This wall closes the outfeed end of a sanding machine's housing, above the gap by which panels leave. Datum: the machine's middle (x, to the right seen from the infeed) and the floor (z).

- Frame faces to close: corner posts out to x = ±575, a top rail up to z = 1,968, a cross rail at z = 1,259 to 1,310, and stout lower posts from x = ±372 to ±524 that end at z = 927.
- Panels leave with their tops at z = 1,000. The table under them reaches x = ±341 and moves up and down.
- To carry, as (x, z): a 22 mm stop button (450, 1180); an M16 cable gland (-230, 1233); a grommet for a 20 mm hole (-477.5, 1760); a 0.7 kg air filter on M6 screws (-408, 1722 and 1798); a 2 kg valve block on M6 screws (-375 and -225, 1437).
- Keep dust in.
- 150 a year.

The frame behind it is stiff and the fittings are light, so the wall can be one flat sheet: 1.52 mm DC01, laser-cut with all its holes and welded to the tubes. Cutting the holes in the blank saves marking out on a finished frame.

- **Outline.** The sheet is 1,140 mm wide and 1,046 mm high. It ends 5 mm inside the frame's edges at the sides and top, so the weld lies on the tubes and doesn't stand out past them. At the bottom it laps 10 mm onto the lower posts.
- **Opening.** This is a notch in the lower edge, 743.6 mm wide, which leaves 31 mm on each side of the moving table. Its top is at z = 1,008, only 8 mm above the panels, to leave dust little way out.
- **Holes.** 22.5 mm for the button, 16.5 mm for the gland, 20 mm for the grommet and 6.6 mm for the four M6 screws.

CAD program (build123d, mm):

```python
"""Rear wall."""

import math
from build123d import *

SHEET = 1.52
STOUT = 1.9
T2 = 50.8
T6 = 152.4
CLEAR = {3: 3.4, 4: 4.5, 5: 5.5, 6: 6.6, 8: 9, 10: 11, 12: 13.5, 14: 15.5, 16: 17.5, 20: 22}  # ISO 273, medium
SIDES = (-1, 1)
FRONT = Rot(90, 0, 0)
BACK = Rot(90, 180, 0)
HALF = 575
FRONT_Y = 130
REAR_Y = 1100
SILL_Z = 942
ROOF_Z = 1970
SILL_X, SILL_T = HALF - T2 - T6, 15
POST_TOP, FRAME_TOP = SILL_Z - SILL_T, ROOF_Z - STOUT
GROMMET_HOLE = 20
REAR_STOP_AT = (450, 1180)
SAND_Z = 1000
MAIN_HOSE = 12
AIR_UNIT = Pos(-440, REAR_Y + SHEET, 1760) * BACK
AIR_BLOCK = 53
AIR_SCREWS = [(-32, s * 38) for s in SIDES]
AIR_HOLE = AIR_UNIT * Pos(AIR_BLOCK / 2 + MAIN_HOSE / 2 + 5, 0, 0)
MANIFOLD = Pos(-300, REAR_Y, 1420) * FRONT
MANIFOLD_SCREWS = [(s * 75, 17) for s in SIDES]
ENTRY_Z = 1233
SMALL_GLAND = (16, 8)
SMALL_GLANDS = [Pos(x, FRONT_Y, ENTRY_Z) * BACK for x in (-495, -260, -230, 262)] + [Pos(-230, REAR_Y + SHEET, ENTRY_Z) * BACK]
CUT = Mode.SUBTRACT


def start(axis, span):
    """The sketch plane from which a feature runs over its span."""
    return {"X": Plane.YZ.offset(min(span)), "Y": Plane.XZ.offset(-max(span)), "Z": Plane.XY.offset(min(span))}[axis]


def outline(corners):
    """A face from corners (u, v), or (u, v, radius) where rounded."""
    points, stops, edges = [Vector(*c[:2]) for c in corners], [], []
    for k, (corner, p) in enumerate(zip(corners, points)):
        if len(corner) == 2:
            stops.append((p, p))
            continue
        a, b = (points[k - 1] - p).normalized(), (points[(k + 1) % len(points)] - p).normalized()
        half, radius = math.acos(a.dot(b)) / 2, corner[2]
        stops.append((p + a * (radius / math.tan(half)), p + b * (radius / math.tan(half))))
        edges.append(Edge.make_three_point_arc(stops[-1][0], p + (a + b).normalized() * (radius / math.sin(half) - radius), stops[-1][1]))
    edges += [Edge.make_line(p[1], q[0]) for p, q in zip(stops, stops[1:] + stops[:1]) if (p[1] - q[0]).length > 1e-6]
    return Face(Wire.combine(edges)[0])


def pad(axis, face, span, mode=Mode.ADD):
    plane = start(axis, span)
    extrude(plane * face, amount=abs(span[1] - span[0]), dir=plane.z_dir, mode=mode)


def prism(axis, corners, span, mode=Mode.ADD):
    pad(axis, outline(corners), span, mode)


def rounds(axis, diameter, span, places=((0, 0),), mode=Mode.ADD):
    with BuildSketch(start(axis, span)) as sketch:
        with Locations(*places):
            Circle(diameter / 2)
    extrude(sketch.sketch, amount=abs(span[1] - span[0]), mode=mode)


def holes(axis, diameter, span, places=((0, 0),)):
    rounds(axis, diameter, span, places, CUT)


def wall(half, low, top, gap_half, gap_top, span):
    """A sheet across the housing, with the opening that the work passes."""
    prism("Y", [(-half, low), (-gap_half, low), (-gap_half, gap_top), (gap_half, gap_top), (gap_half, low), (half, low), (half, top, SHEET), (-half, top, SHEET)], span)


def on_wall(place):
    return place.position.X, place.position.Z


with BuildPart() as part:
    wall(HALF - 5, POST_TOP - 10, FRAME_TOP - 5, SILL_X, SAND_Z + 8, (0, SHEET))
    holes("Y", 22.5, (0, SHEET), [REAR_STOP_AT])
    holes("Y", GROMMET_HOLE, (0, SHEET), [on_wall(AIR_HOLE)])
    holes("Y", SMALL_GLAND[0] + 0.5, (0, SHEET), [on_wall(SMALL_GLANDS[-1])])
    holes("Y", CLEAR[6], (0, SHEET), [on_wall(at * Pos(p)) for at, places in ((AIR_UNIT, AIR_SCREWS), (MANIFOLD, MANIFOLD_SCREWS)) for p in places])

result = part.part
```
